A water pump and its motor share one shaft. This part closes the pump's rear and carries the motor, shaft seal and front bearing. Positions run from its wet face toward the motor.

- Pump body: 181 mm spigot, with a shoulder 188 mm across at -7 mm.
- Stage plate: leans on the wet face, keyed by a 4 mm pin 68 mm beside the axis.
- Eight M8 tie bolts on a 210 mm circle, 22.5° off upright, 7.5 kN each.
- Seal seat: 33 mm across, 7 to 14 mm.
- Bearing: 47 mm across, 35 to 49 mm, floating on a 2.2 mm wave washer.
- Slinger: 30 mm across, 23 to 26 mm, inserted from the motor side. Drips must leave downward, clear of the motor.
- Motor frame: 132 mm spigot ending at 38 mm; four M5 at 45° on a 142 mm circle.
- Cold water, 10 bar.
- 10,000 a year.

The drip chamber lies behind the seal, where no tool reaches easily, so a sand core forms it and the part is cast in grey iron. The seats are then turned.

The eight bolts press with 60 kN. A collar round the body's spigot takes this on the shoulder: 60,000/1,330 mm² = 45 MPa. The spigot itself need not touch bottom.

Each bolt pulls on its own lug, 13 mm thick and 44 mm wide at the root. The bolt sits 11 mm outside that root, so bending gives 7,500 × 11/(44 × 13²/6) = 67 MPa. An 8 mm root radius eases the peak there.

The chamber is 12 mm long and 36 mm wide, and opens straight down. Walls of 5 to 6 mm part it from the motor space. Behind it the bore widens to 34 mm, so the 30 mm slinger passes through with the shaft.

The bearing seat runs 2.2 mm past the bearing to house the wave washer, and the bearing can slide as the shaft warms.

CAD program (CadQuery, mm):

```python
"""Motor bracket."""

import math
import cadquery as cq

STOCK, DRAFT = 2, 1.5  # on the iron castings
TIE_COUNT = 8
TIE_R = 105
TIE_HOLE = 9
LUG_R = 114
CASING_R = 97
RECESS_L = 7
REAR_SPIGOT_R = 90.5
PIN_AT, PIN_D, PIN_L = (-68, 0), 4, 12
BRACKET_L, COLLAR_R, LUG_FRONT, LUG_BACK, FRAME_SPIGOT_R, FRAME_SPIGOT_L = 42, 93.5, -3, 10, 66, 4
ROOT_R, ROOT_FILLET, ROOT_ANGLE = 94, 8, 30  # where the bracket's lugs blend into its wall
SEAT_Z, SEAT_R, SEAT_L, THROAT_R, CHAMBER_R = 7, 16.5, 7, 13.5, 26  # EN 12756 seat diameters for an 18 shaft
DRAIN_Z, DRAIN_L, BEARING_Z, HUB_END = 18, 12, 35, 49.5  # in the bracket
BEARING_R = 23.5
SHOULDER_R = 19
WAVE_L = 2.2
LEAD_IN = 0.5  # on spigots and seats
BOLT_R = 71
BOLT_D = 5


def polar(r, angle):
    return r * math.cos(math.radians(angle)), r * math.sin(math.radians(angle))


TIES = [polar(TIE_R, (k + 0.5) * 360 / TIE_COUNT) for k in range(TIE_COUNT)]
BOLTS = [polar(BOLT_R, 45 + 90 * k) for k in range(4)]


def outline(*corners):
    points = [c[:2] for c in corners]
    sketch = cq.Sketch().polygon([*points, points[0]])
    for c in corners:
        if len(c) == 3:
            sketch = sketch.vertices(cq.selectors.NearestToPointSelector((*c[:2], 0))).fillet(c[2]).reset()
    return sketch


def turned(*corners):
    return cq.Workplane("XZ").placeSketch(outline(*corners)).revolve(360, (0, 0, 0), (0, 1, 0))


def level(z):
    return cq.Workplane("XY", origin=(0, 0, z))


def tie_lugs(root, half, z, length):
    profile = outline((root, -half), (LUG_R, -9, 3), (LUG_R, 9, 3), (root, half))
    lug = level(z).placeSketch(profile).extrude(length, taper=DRAFT).val()
    return (
        cq.Workplane("XY")
        .polarArray(0, 180 / TIE_COUNT, 360, TIE_COUNT)
        .eachpoint(lambda loc: lug.moved(loc))
    )


def bracket_hollow(prints=15):
    step = DRAIN_Z + DRAIN_L / 2
    # slinger chamber, which drains downward
    drain = level(DRAIN_Z).placeSketch(outline((-18, 18, 17), (-18, -100), (18, -100), (18, 18, 17))).extrude(DRAIN_L)
    return drain.union(
        turned((0, -9 - prints), (12, -9 - prints), (12, step), (17, step), (17, HUB_END + prints), (0, HUB_END + prints))
    )


def bracket_blank():
    front, face, back = -RECESS_L - STOCK, LUG_FRONT - STOCK, BRACKET_L + STOCK
    body = turned(
        (0, -STOCK), (88.2, -STOCK, 3), (REAR_SPIGOT_R - STOCK, front), (COLLAR_R + STOCK, front), (CASING_R - 0.1, face), (CASING_R, -STOCK),
        (CASING_R - 0.4, LUG_BACK + STOCK), (89, 14.5), (75, 15, 6), (74, back), (63, back), (62, 11, 5), (30.5, 11, 5), (29, HUB_END + STOCK), (0, HUB_END + STOCK),
    )
    for length in (LUG_FRONT, LUG_BACK + 2 * STOCK):
        body = body.union(tie_lugs(90, 25, -STOCK, length))
    # bosses of the through bolts
    bosses = level(LUG_BACK).pushPoints(BOLTS).circle(8).extrude(back - LUG_BACK, taper=DRAFT)
    # wall of the drain
    wall = level(LUG_BACK).center(0, -39).rect(48, 52).extrude(DRAIN_Z + DRAIN_L + 5 - LUG_BACK, taper=2)
    return body.union(bosses).union(wall)


floor, shoulder = BRACKET_L - FRAME_SPIGOT_L, BEARING_Z - WAVE_L
run, rise = polar(12, ROOT_ANGLE)

# recess, seal seat and bearing seat
seats = turned(
    (0, -12), (120, -12), (120, LUG_FRONT), (COLLAR_R, LUG_FRONT, 1.2), (COLLAR_R, -RECESS_L), (REAR_SPIGOT_R + 0.7, -RECESS_L), (REAR_SPIGOT_R, 1.5 - RECESS_L),
    (REAR_SPIGOT_R, 0), (CHAMBER_R, 0), (SEAT_R + 1, SEAT_Z - 1), (SEAT_R, SEAT_Z), (SEAT_R, SEAT_Z + SEAT_L), (THROAT_R, SEAT_Z + SEAT_L),
    (THROAT_R, shoulder - 2), (SHOULDER_R, shoulder - 2), (SHOULDER_R, shoulder), (BEARING_R + 0.01, shoulder), (BEARING_R + 0.01, HUB_END - 1),
    (BEARING_R + LEAD_IN, HUB_END), (40, HUB_END), (40, 60), (0, 60),
)
frame_side = turned(
    (55, floor), (FRAME_SPIGOT_R, floor), (FRAME_SPIGOT_R, BRACKET_L - LEAD_IN), (FRAME_SPIGOT_R + LEAD_IN, BRACKET_L), (ROOT_R - run, BRACKET_L),
    (ROOT_R - run, LUG_BACK + rise), (ROOT_R, LUG_BACK, ROOT_FILLET), (120, LUG_BACK), (120, 60), (55, 60),
)
pin_hole = cq.Workplane("XY").center(*PIN_AT).circle(PIN_D / 2 - 0.005).extrude(PIN_L / 2 + 1)

bracket = bracket_blank().cut(bracket_hollow()).cut(seats).cut(frame_side).cut(pin_hole)
bracket = bracket.copyWorkplane(level(BRACKET_L)).pushPoints(TIES).hole(TIE_HOLE)
bracket = bracket.copyWorkplane(level(BRACKET_L)).pushPoints(BOLTS).hole(BOLT_D, 16)
bracket = bracket.copyWorkplane(level(BRACKET_L)).pushPoints(BOLTS).hole(2 * 2.1, 19)

result = bracket
```
